The payload bay of a vehicle that dives to 3,000 m (30 MPa) needs buoyancy in all its spare room. The bay is 1,185 mm long, and its foam must slide out forward in one piece once the front frame is off. Measured from the hull's axis, the skin's inside radius is 227.5 mm. Screw heads reach up to 102 mm below the axis from the lower deck, and down to 166 mm above it from the upper deck. Four rails, 104 mm wide, run the full length at 36° and 114° either side of the top, and the screw heads on them reach in to 188 mm. Twelve pieces fill each bay, 96 a year. Nothing may be glued to the frame.

Blown foam would be crushed at 30 MPa, so this is syntactic foam: glass microspheres in epoxy, at 0.42 kg/l. Each litre lifts 1.025 − 0.42 = 0.6 kg.

It comes in rigid blocks, and a router can't cut through 1,185 mm. I divide the length into slabs of 98.6 mm, all alike, and bond them to each other. With the glue lines the stack is 1,183.8 mm long and keeps about 1.2 mm of play in the bay.

The section is constant, so the bonded block slides out past rails and screw heads. Its outer radius is 226.8 mm, 0.7 mm inside the skin. The flats lie 165 mm above the axis and 101.3 mm below it, clear of the heads by 1 and 0.7 mm. Four notches, 105.4 mm wide, reach in to 186 mm and pass the rail screws by 2 mm. Their corners have a radius of 10.5 mm, which suits a thick cutter.

CAD program (OpenSCAD, mm):

```openscad
// Payload float. The slabs make one block, which lies shut in between the rails and the frames at its ends, and slides out over the lower deck's screw heads when the front frame is off.

$fn = 360;

HULL_R = 232.5;
SKIN = 5;
SEAT_R = HULL_R - SKIN;
RING_A = 385;
RING_B = 1695;
BAND = 40;
PAYLOAD_FRONT = RING_A + BAND / 2;
PAYLOAD_BACK = RING_B - BAND / 2;
UPPER_RAIL = 36;
LOWER_RAIL = 114;
RAIL_WIDE = 104;
BAR_R = 198;
LONG_LIP = 50;
LIP = 35;
DECK = 4;

function span(start, end) = end - start;

function both_sides(angles) = [for (a = angles, side = [1, -1]) side * a];

// Slots from a radius outward.
module notches(angles, wide, floor, corner = 0) {
    for (a = angles)
        rotate(-a)
            translate([-wide / 2, floor])
                if (corner > 0)
                    offset(r = corner) offset(delta = -corner) square([wide, HULL_R]);
                else
                    square([wide, HULL_R]);
}

LOWER_DECK_HEIGHT = 112;  // height of its face from the axis
PAYLOAD_RAILS = both_sides([UPPER_RAIL, LOWER_RAIL]);
FLOAT_PLAY = 0.7;
BOND = 0.05;
FLOAT_CORNER = 10.5;
FLOAT_R = SEAT_R - FLOAT_PLAY;
// the room, and how many slabs fill it
STACK_FRONT = PAYLOAD_FRONT + LIP;
STACK_BACK = PAYLOAD_BACK - LONG_LIP;
STACK_COUNT = 12;
FLOAT_FLOOR = DECK - LOWER_DECK_HEIGHT + 6 + FLOAT_PLAY;
FLOAT_TOP = 165;

function slab(front, back, count) =
    round(10 * ((span(front, back) - 2 * FLOAT_PLAY) / count - BOND)) / 10;

module block() {
    linear_extrude(height = slab(STACK_FRONT, STACK_BACK, STACK_COUNT))
        difference() {
            circle(r = FLOAT_R);
            notches([0], 2 * HULL_R, FLOAT_TOP);
            notches([180], 2 * HULL_R, -FLOAT_FLOOR);
            notches(PAYLOAD_RAILS, RAIL_WIDE + 2 * FLOAT_PLAY, BAR_R - 12, corner = FLOAT_CORNER);
        }
}

block();
```
